This is the rear half of the cover round the top pivot of an elliptical trainer's left leg, and it swings with the leg. The pivot hub, 68 mm in diameter, is centred 145 mm from the machine's mid-plane, and its end screw reaches 188 mm; a fixed cover of 50 mm radius ends at 97 mm, and the 38 mm leg tube runs down from the hub with a 5 mm cross hole 65 mm below the axis, through which a 4.2 x 50 mm tapping screw comes from the front half. A 32 mm handle tube leaves the hub upward, leaning 29 degrees rearward of the leg's line and 20 degrees outward, with a cone that hides the gap round it. We need 20,000 a year, and our moulds have no side cores.

The cover continues the fixed one beside it: half a barrel of 50 mm radius that starts at 99 mm, leaving a 2 mm running gap. It closes at 205 mm, beyond the end screw, with a rounded edge. A half cone, 86 mm wide at the hub and 46 mm at its foot, blends it into the leg.

One boss takes the long screw. It stands on the leg tube, so the screw clamps the cover to solid metal and doesn't pull the shell inward. About 9 mm of the screw bites in it.

The handle needs a way out. A 42 mm wide notch, cut from the parting edge, leaves room for the 32 mm tube and needs no side core. The cone covers its rim.

Nothing but knocks loads the part, so it is moulded in ABS with a 2.5 mm wall.

The part in CadQuery (millimetres):

```python
"""Left leg cover rear."""

from math import atan2, hypot, radians, tan
import cadquery as cq

DRAFT = 1
WALL = 2.5
PILOT, BOSS_D = 3.5, 8  # for 4.2 mm tapping screws


def toward(a, b, length):
    return a + (b - a).normalized() * length


LEG_R = 38 / 2
ARM_Z = 165
LEG_Z = 145
LEG_LONG = 687
FORK_EYE = (-27, -58)
FORK_PLACE = (
    cq.Location((0, -LEG_LONG, 0))
    * cq.Location((0, 0, 0), (0, 0, 1), -10)
    * cq.Location((-FORK_EYE[0], -FORK_EYE[1], 0))
)
LEG_PATH = [
    cq.Vector(0, 0, LEG_Z),
    cq.Vector(*(FORK_PLACE * cq.Location((0, 295, ARM_Z))).toTuple()[0]),
]
LEG_SCREW = toward(*LEG_PATH, 65)
AXLE_COVER_R, LEG_COVER_ENDS = 50, (99, 205)
LEG_COVER_WELL = (LEG_SCREW.z, -hypot(LEG_SCREW.x, LEG_SCREW.y), LEG_R)


def flare(x, y, z, d, high=130):
    """A post that widens upward by its draft."""
    top = d / 2 + high * tan(radians(DRAFT * 0.7))
    return cq.Workplane(obj=cq.Solid.makeCone(d / 2, top, high, cq.Vector(x, y, z)))


def horn(start, end, d0, d1):
    """The half of a cone, with its axis in Z = 0, that lies above that plane."""
    way = cq.Vector(*end) - cq.Vector(*start)
    return (
        cq.Workplane(cq.Plane(origin=start, xDir=way, normal=(0, 0, 1)))
        .polyline([(0, 0), (way.Length, 0), (way.Length, d1 / 2), (0, d0 / 2)])
        .close()
        .revolve(180, (0, 0), (1, 0))
    )


def barrel(inner, outer, r, rounding):
    """The upper half of a round body about X, with a rounded outer end."""
    slant = hypot(3, r)
    trim = rounding * tan(atan2(r, 3) / 2)  # from the sharp corner to the ends of its arc
    return (
        cq.Workplane("XY")
        .moveTo(inner, 0)
        .lineTo(outer, 0)
        .lineTo(outer - 3 + 3 * trim / slant, r - r * trim / slant)
        .tangentArcPoint((outer - 3 - trim, r), relative=False)
        .lineTo(inner, r)
        .close()
        .revolve(180, (0, 0), (1, 0))
    )


def leg_cover_form(wall):
    (inner, outer), r, foot = LEG_COVER_ENDS, AXLE_COVER_R - wall, toward(*LEG_PATH, 150)
    return barrel(inner, outer - wall, r, 16 - wall).union(
        horn((LEG_Z, 0, 0), (foot.z, -hypot(foot.x, foot.y), 0), 86 - 2 * wall, 46 - 2 * wall)
    )


def make_right_leg_cover_rear():
    """A moulded cover, open toward -Z, with a boss for the screw's thread."""
    room = leg_cover_form(WALL)
    boss = flare(*LEG_COVER_WELL, BOSS_D).intersect(leg_cover_form(WALL / 2))
    pilot = cq.Workplane(
        obj=cq.Solid.makeCone(PILOT / 2, PILOT / 2 - 0.4, 40, cq.Vector(*LEG_COVER_WELL))
    ).intersect(room)
    opening = (
        cq.Workplane("XY", origin=(LEG_Z + 18, 40, 0))
        .rect(42, 60)
        .extrude(39, taper=DRAFT)
    )
    return leg_cover_form(0).cut(room).union(boss).cut(pilot).cut(opening)


result = make_right_leg_cover_rear().mirror("YZ")
```
